- Sets the working gap of a servo motor's holding brake, 0.2 mm, which is measured on each motor once the bearing is on the shaft.
- It lies between the outer ring of a ball bearing and the brake's magnet body, nominally 0.5 mm apart.
- Bearing: 26 mm outside. Only the ring's face outside 23 mm may be touched.
- Brake body: 38 mm outside, 20 mm bore, in a 38 mm recess. Three M3 screws pass from the bearing's side on a 32 mm circle, at 30°, 150° and 270° from the horizontal, and clamp the stack.
- The shaft is 11.9 mm thick here. Bearing and brake are already on it, so the shim can't come over the shaft's end.
- Heat must not change the gap.
- 800 a year.

As the shaft's ends are blocked, the shim has to go in from the side. I make it a flat ring with a slot 13 mm wide from the bore to the rim, which passes the 11.9 mm shaft. The slot points up, between the screw holes at 30° and 150°.

The bore is 23 mm, so it touches the bearing's outer ring only. The outside is 37.6 mm, which drops into the recess with 0.4 mm of play. Three 3.4 mm holes let the brake's screws through, and these also keep the shim from slipping out again.

Stainless 304 sheet, 0.5 mm thick, is hard enough not to creep under the screws, as plastic would. It is laser-cut and tumbled, because a burr would falsify a 0.2 mm gap. One cutting program serves every thickness. With the brake's armature lying on the magnet body and the bearing's outer ring pressed toward the brake, a feeler between ring and body reads the shim plus the gap. So the fitter picks the sheet 0.2 mm thinner than his reading: 0.5 mm for a reading of 0.7 mm.

The part in CadQuery (millimetres):

```python
"""Brake shim. Lies between the bearing's outer ring and the brake body, and sets the gap. Its slot passes the shaft, so it goes in and out past the pressed bearing."""

import math
import cadquery as cq

CLEAR = {3: 3.4, 4: 4.5, 5: 5.5}  # clearance holes
BRAKE_PCD = 32
SHIM_D, SHIM_BORE, SHIM_T, SHIM_SLOT = 37.6, 23, 0.5, 13


def polar(radius, angle):
    return radius * math.cos(math.radians(angle)), radius * math.sin(math.radians(angle))


BRAKE_SCREWS = [polar(BRAKE_PCD / 2, 30 + 120 * k) for k in range(3)]

result = (
    cq.Workplane("XY")
    .circle(SHIM_D / 2)
    .circle(SHIM_BORE / 2)
    .extrude(SHIM_T)
    .faces(">Z")
    .workplane(origin=(0, 0, 0))
    .moveTo(0, SHIM_D / 2)
    .rect(SHIM_SLOT, SHIM_D)
    .cutThruAll()
    .faces(">Z")
    .workplane(origin=(0, 0, 0))
    .pushPoints(BRAKE_SCREWS)
    .hole(CLEAR[3])
)
```
